Background: a hollow plastic mast carries the antennas of an underwater vehicle. This part joins the mast to the hull and brings its leads inside.

Heights count from the crown of the hull, an aluminium tube of 160 mm outside diameter with a 5 mm wall.

- A plastic foot fills the curve and gives a flat seat at 2 mm
- The mast closes round the part in two halves and is bonded to it; outside it is an ellipse of 62 x 40 mm at the foot and 53 x 30 mm at 50 mm
- 250 N sideways at 352 mm
- Three leads of 1.8 mm and one of 2.5 mm pass through, side by side, and need 30 mm of length for a resin seal, so that a broken mast can't flood the hull at 5 bar
- Sea water; two a year

The load makes 88 N m at the hull, and only 5 mm of wall can take it, so the thread is large and fine: M24 x 1, about four turns. The thread's relief, 22.4 mm across with a 10 mm bore, bears all of it and sees 88,000 / 1,060 = 83 MPa. The neck above the collar is weaker: alone it would see 81,000 / 325 = 250 MPa, close to the 276 MPa at which 6061-T6 yields. But the PVC mast bonded round it is the stiffer of the two, takes about 60% of the load there and leaves the neck about 100 MPa. An M16 with the same bore would see about 390 MPa, over the alloy's yield.

Above the thread a 27.8 mm collar clamps the foot to the hull and gives the mast a broad seat 20 mm high. A 45° cone leads to a 15.8 mm neck that ends 46 mm above the foot, where the mast is already slimmer. Two flats, 13 mm apart, take a spanner before the mast is closed.

The 10 mm bore passes the four leads side by side and gives the resin its length. The thread goes in with sealant, or a broken mast could let water in past it. The bore's lower rim has a 2 mm chamfer, where the leads turn aft. The part is turned from bar, the flats are milled, and it is anodised against the sea.

The part in FreeCAD (millimetres):

```python
"""Mast spigot. z counts up from the hull's axis, 80 below the crown."""

import FreeCAD as App
import Part
from FreeCAD import Vector

HULL_R = 80
TUBE_WALL = 5
BORE_R = HULL_R - TUBE_WALL
BOND = 0.1
STEM_ROWS = [(82, 31, 20), (110, 28, 16.5), (150, 25, 13.5), (200, 22.5, 11.5), (260, 20.5, 9.5), (330, 19, 8.5), (398, 18, 8)]
MAST_FOOT_Z = STEM_ROWS[0][0]
MAST_SEAT_D = 16
MAST_SOCKET_D = 28
MAST_SOCKET_TOP = 102
SPIGOT_THREAD = 24
SPIGOT_BORE = 10
SPIGOT_L = 46
SPIGOT_FLATS = 13
SPIGOT_FLATS_L = 10
RELIEF = (22.4, 2)


def block(x, y, z):
    """A box between three pairs of limits."""
    return Part.makeBox(x[1] - x[0], y[1] - y[0], z[1] - z[0], Vector(x[0], y[0], z[0]))


top, d, collar = MAST_FOOT_Z + SPIGOT_L, MAST_SEAT_D - 2 * BOND, MAST_SOCKET_D - 2 * BOND
profile = [
    (SPIGOT_BORE / 2 + 2, BORE_R),
    (SPIGOT_THREAD / 2 - 0.5, BORE_R),
    (SPIGOT_THREAD / 2, BORE_R + 0.5),
    (SPIGOT_THREAD / 2, MAST_FOOT_Z - RELIEF[1]),
    (RELIEF[0] / 2, MAST_FOOT_Z - RELIEF[1]),
    (RELIEF[0] / 2, MAST_FOOT_Z),
    (collar / 2, MAST_FOOT_Z),
    (collar / 2, MAST_SOCKET_TOP),
    (d / 2, MAST_SOCKET_TOP + (collar - d) / 2),
    (d / 2, top - 0.5),
    (d / 2 - 0.5, top),
    (SPIGOT_BORE / 2 + 0.5, top),
    (SPIGOT_BORE / 2, top - 0.5),
    (SPIGOT_BORE / 2, BORE_R + 2),
]
outline = Part.makePolygon([Vector(r, 0, z) for r, z in profile + profile[:1]])
spigot = Part.Face(outline).revolve(Vector(0, 0, 0), Vector(0, 0, 1), 360)
for side in (-1, 1):  # spanner flats
    spigot = spigot.cut(block(sorted((side * SPIGOT_FLATS / 2, side * d)), (-d, d), (top - SPIGOT_FLATS_L, top)))

result = spigot
Part.show(result)
```
